On a welding robot's elbow, two sockets serve the wire feeder and the torch's shock sensor. One plate must carry both and close the casting behind them. Positions are (across, up) from the plate's centre, in mm.
- The casting offers a flat machined face with four M4 threads at (±42, ±17).
- Behind it are two cable openings: 39 across at (-20, 3) and 20 across at (24, 3).
- Feeder socket at (-20, 3): shell 22 across, flange 32.4 square, four M3 screws on a 24.6 square.
- Sensor socket at (24, 3): M16 x 1.5 thread, hexagon 20 across flats.
- Both are plugged by hand from the front, in spatter and dust.
- The sockets are fitted on a bench, before the plate goes on.

Nothing here needs depth, so a flat sheet does the job: 3 mm DC01, cut by laser, then drilled and tapped in a jig and painted.

The outline is 104 x 48 with 4 mm corners. That covers both cable openings and leaves 7 mm or more from the M4 holes' centres to the edge. The feeder's shell passes a 23 mm hole with 0.5 mm of play all round, and its four M3 screws go into threads in the sheet, so no nuts have to be held behind the plate.

The sensor socket screws straight into an M16 x 1.5 thread. In 3 mm that is two turns, enough for a small plug tightened by hand, but not for a wrench. It is the plate's weak spot.

The model, in CadQuery:

```python
"""Socket plate."""

import cadquery as cq

CLEARANCE = {3: 3.4, 4: 4.5, 5: 5.5, 6: 6.6, 8: 9, 10: 11, 12: 13.5, 16: 18}  # ISO 273

FEEDER_PLATE = (104, 48)
FEEDER_PLATE_RADIUS = 4
FEEDER_PLATE_THICKNESS = 3
FEEDER_SCREWS = (84, 34)
FEEDER_SOCKET = (-20, 3)
FEEDER_SHELL = 22
FEEDER_HOLES = 24.6
FEEDER_SOCKET_THREAD = 3
SENSOR_SOCKET = (24, 3)
SENSOR_SOCKET_THREAD = 16

# A flat cover as thick as the grip of its screws.
sheet = (
    cq.Workplane("XY")
    .rect(*FEEDER_PLATE)
    .extrude(FEEDER_PLATE_THICKNESS)
    .edges("|Z")
    .fillet(FEEDER_PLATE_RADIUS)
    .faces(">Z")
    .workplane(origin=(0, 0, FEEDER_PLATE_THICKNESS))
    .rarray(*FEEDER_SCREWS, 2, 2)
    .hole(CLEARANCE[4])
)

# The sockets and the screws of the feeder socket. A thread is plain.
sheet = (
    sheet.faces(">Z")
    .workplane(origin=(0, 0, FEEDER_PLATE_THICKNESS))
    .pushPoints([FEEDER_SOCKET])
    .hole(FEEDER_SHELL + 1)
    .pushPoints([SENSOR_SOCKET])
    .hole(SENSOR_SOCKET_THREAD)
    .center(*FEEDER_SOCKET)
    .rarray(FEEDER_HOLES, FEEDER_HOLES, 2, 2)
    .hole(FEEDER_SOCKET_THREAD)
)

result = sheet
```
